- Connects a round gripping finger to a sliding carriage in a two-jaw air gripper.
- Zero is the carriage's mounting face; heights run toward the workpiece.
- Carriage: a tongue 10 mm wide with two M5 threads, 12 mm deep and 24 mm apart along the travel. Fixed rails lie 1 mm behind its face.
- Finger: Ø9.96 shank, 24 mm long, midway between the threads. Its Ø20 shoulder sits at 47 mm and its tip 68 mm further out. It must be exchangeable with a hex key from the side.
- The gripper's centre plane is 28 mm from the finger's axis. Both jaws move up to 3 mm toward it.
- Grip force: 150 N at the tip.
- Polishing dust and splashes.
- 2 per gripper, 1,600 a year.

This is a spacer block with a bending load: 150 N × 115 mm = 17 N m at the carriage. If one screw resisted it over the 24 mm spacing, it would see about 720 N, far below an M5's preload.

I mill it from 6061-T6, light enough for a moving jaw. It is 48 mm along the travel, so its inner face lies 4 mm from the centre plane and still 1 mm from it when closed. The width is 42 mm.

The two screws sit in 17 mm deep counterbores. That leaves 30 mm under their heads, so an M5 × 40 reaches 10 mm into the carriage.

The finger's Ø10 hole goes right through. An M5 set screw from the side meets the shank at half its length, 12 mm above the shoulder, and a finger changes without removing the jaw. Four Ø4 cross holes stand near the ends.

CAD program (FreeCAD, mm):

```python
"""Gripper jaw. The carriage's mounting face is at z = -78, the workpiece lies toward -z, and x = 0 is the gripper's centre plane."""

import FreeCAD as App
import Part
from FreeCAD import Vector


def grid(us, vs):
    return [(u, v) for u in us for v in vs]


CLEAR = {3: 3.4, 4: 4.5, 5: 5.5, 6: 6.6, 8: 9, 10: 11, 12: 13.5, 16: 17.5, 20: 22}
HEAD = {3: 5.5, 4: 7, 5: 8.5, 6: 10, 8: 13, 10: 16, 12: 18, 16: 24, 20: 30}
GRIPPER_WIDTH = 42
JAW_TOP, JAW_END, JAW_LENGTH, FINGER_PLACE, FINGER_SHANK, FINGER_LOCK = -78, -125, 48, 28, 10, -113
JAW_HOLES = grid((FINGER_PLACE - 19, FINGER_PLACE + 19), (-86, -98))
JAW_SCREWS = grid((FINGER_PLACE - 12, FINGER_PLACE + 12), (0,))
JAW_HEADS = -108
AXES = {"y": Vector(0, 1, 0), "z": Vector(0, 0, 1)}


def spot(axis, point, height):
    u, v = point
    return Vector(*{"y": (u, height, v), "z": (u, v, height)}[axis])


def hole(axis, diameter, start, end, at):
    return [Part.makeCylinder(diameter / 2, end - start, spot(axis, point, start), AXES[axis]) for point in at]


def tapped(axis, size, mouth, floor, at):
    """Threaded holes."""
    return hole(axis, size, mouth, floor, at)


def counterbored(axis, size, mouth, head, end, at):
    wide, narrow = HEAD[size] + 1, CLEAR[size]
    return hole(axis, wide, mouth, head, at) + hole(axis, narrow, mouth, end, at)


jaw = Part.makeBox(JAW_LENGTH, GRIPPER_WIDTH, JAW_TOP - JAW_END, Vector(FINGER_PLACE - JAW_LENGTH / 2, -GRIPPER_WIDTH / 2, JAW_END))
cuts = counterbored("z", 5, JAW_END, JAW_HEADS, JAW_TOP, JAW_SCREWS)
cuts += hole("z", FINGER_SHANK, JAW_END, JAW_TOP, [(FINGER_PLACE, 0)])
cuts += hole("y", 4, -GRIPPER_WIDTH / 2, GRIPPER_WIDTH / 2, JAW_HOLES)
cuts += tapped("y", 5, -GRIPPER_WIDTH / 2, 0, [(FINGER_PLACE, FINGER_LOCK)])
for tool in cuts:
    jaw = jaw.cut(tool)

result = jaw.removeSplitter()
Part.show(result)
```
